Eight of these walls are needed a year; each carries two wheel drives on one side of a lunar rover and fills the 60 mm between its top and bottom plates and the 310 mm between its end walls. From the middle of the outer face, the drives sit at x ±135: each has a 25 mm spigot, a flange 37.6 mm across and 3 mm thick that must end flush, three M2.5 screws from outside (above, below and toward the wall's middle) and four from inside on the diagonals, all at radius 15.5. A landing puts 215 N on one wheel, up to 60 mm outside that face. Top and bottom plates bring M2.5 screws at x ±30, ±90 and ±150, 2.5 mm behind the face, and the top plate also a 2 mm dowel at x 0; each end wall brings one screw at mid-height, 7 mm behind it. Every gram counts.

The landing load tips each drive in its seat with 215 N x 60 mm = 12.9 N m, so the metal belongs round the axles. There the wall has pads 40 mm square and 10 mm thick. A recess 3 mm deep sinks the drive's flange flush, and 7 mm of 25 H7 bore remain to hold the spigot.

Elsewhere the wall is 5 mm thick. Six pockets between the pads leave a 1.5 mm skin and 2 mm ribs, and save about 88 g. The rims above and below them stay 8 mm high, because the blind holes for the plates' screws go 6.5 mm deep.

Each end has one thread, in the thick pad. Its hole stops at 6 mm, 1.5 mm short of the drive's bore. The drive's three outer screws leave that side free.

I mill it from 6061 plate. Both bores are cut in one setting, which keeps the axles parallel, and the outside is painted white.

The model, in build123d:

```python
"""Side wall, laid flat: its outer face is z = 0 and looks up, and its height runs along y."""

import math
from build123d import *

WHEELBASE = 270
BODY_L, BODY_W, BODY_H, WALL = 320, 170, 70, 5
TUBE_L, SIDE_H = BODY_L - 2 * WALL, BODY_H - 2 * WALL
PITCH = {2: 0.4, 2.5: 0.45, 3: 0.5, 4: 0.7, 5: 0.8, 6: 1}
THREAD_DEPTH, CORE_DEPTH = 5.5, 6.5  # blind M2 and M2.5 holes
END_THREAD, END_CORE = 5.3, 6  # those in a side wall's ends stop short of the drive's bore
HOUSING_FLANGE_D = 37.6
HOUSING_FLANGE_T = 3
HOUSING_D = 25
DRIVE_SCREW_R, HOUSING_SCREW_ANGLES, MOUNT_SCREW_ANGLES = 15.5, (90, 180, 270), (45, 135, 225, 315)
EDGE_SCREW_X = (-150, -90, -30, 30, 90, 150)
END_SCREW_Y = (-78, -26, 26, 78)
SKIN = 1.5
POCKET_R = 6.5
RIB = 2
DOWEL_D = 2
DOWEL_WAY = 3.5
DOWEL_PLAY = 0.03
DRIVE_PAD_T, DRIVE_PAD = 10, 40
DOWN = (Align.CENTER, Align.CENTER, Align.MAX)


def polar(r, angles):
    return [(r * math.cos(math.radians(a)), r * math.sin(math.radians(a))) for a in angles]


def pockets(spans, z, radius=POCKET_R):
    with BuildSketch(Plane.XY.offset(z)) as sketch:
        for x0, x1, y0, y1 in spans:
            with Locations(((x0 + x1) / 2, (y0 + y1) / 2)):
                RectangleRounded(x1 - x0, y1 - y0, min(radius, (y1 - y0) / 2 - 0.5))
    return sketch.sketch


def bays(start, end, count):
    """Equal bays between ribs."""
    step = (end - start + RIB) / count
    return [(start + k * step, start + (k + 1) * step - RIB) for k in range(count)]


def holes(points, d, depth, plane=Plane.XY):
    """Holes that go into the plane, against its normal."""
    with Locations(plane), Locations(*points):
        Cylinder(d / 2, depth, align=DOWN, mode=Mode.SUBTRACT)


def tapped(points, d, plane, thread=THREAD_DEPTH, core=CORE_DEPTH):
    holes(points, d, thread, plane)
    holes(points, d - PITCH[d], core, plane)


def facing(origin, normal):
    """An upright face; its y is the piece's z."""
    return Plane(origin, x_dir=Vector(0, 0, 1).cross(Vector(normal)), z_dir=normal)


HOUSING_HOLES, MOUNT_HOLES = polar(DRIVE_SCREW_R, HOUSING_SCREW_ANGLES), polar(DRIVE_SCREW_R, MOUNT_SCREW_ANGLES)

axles = [(i * WHEELBASE / 2, 0) for i in (-1, 1)]
reach = (WHEELBASE - DRIVE_PAD) / 2 - RIB
with BuildPart() as wall:
    Box(TUBE_L, SIDE_H, WALL, align=DOWN)
    with Locations(*axles):
        Box(DRIVE_PAD, DRIVE_PAD, DRIVE_PAD_T, align=DOWN)
    extrude(pockets([(*x, 8 - SIDE_H / 2, SIDE_H / 2 - 8) for x in bays(-reach, reach, 6)], -SKIN), amount=SKIN - WALL, mode=Mode.SUBTRACT)
    holes(axles, HOUSING_FLANGE_D + 0.6, HOUSING_FLANGE_T)
    holes(axles, HOUSING_D, DRIVE_PAD_T)
    holes([(i * (WHEELBASE / 2 + x), y) for i in (-1, 1) for x, y in HOUSING_HOLES + MOUNT_HOLES], 2.5, DRIVE_PAD_T)
    for i in (-1, 1):
        tapped([(x, -WALL / 2) for x in EDGE_SCREW_X], 2.5, facing((0, i * SIDE_H / 2, 0), (0, i, 0)))
        holes([(0, -WALL / 2)], DOWEL_D + DOWEL_PLAY, DOWEL_WAY, facing((0, i * SIDE_H / 2, 0), (0, i, 0)))
        tapped([(0, END_SCREW_Y[-1] - BODY_W / 2)], 2.5, facing((i * TUBE_L / 2, 0, 0), (i, 0, 0)), END_THREAD, END_CORE)

result = wall.part
```
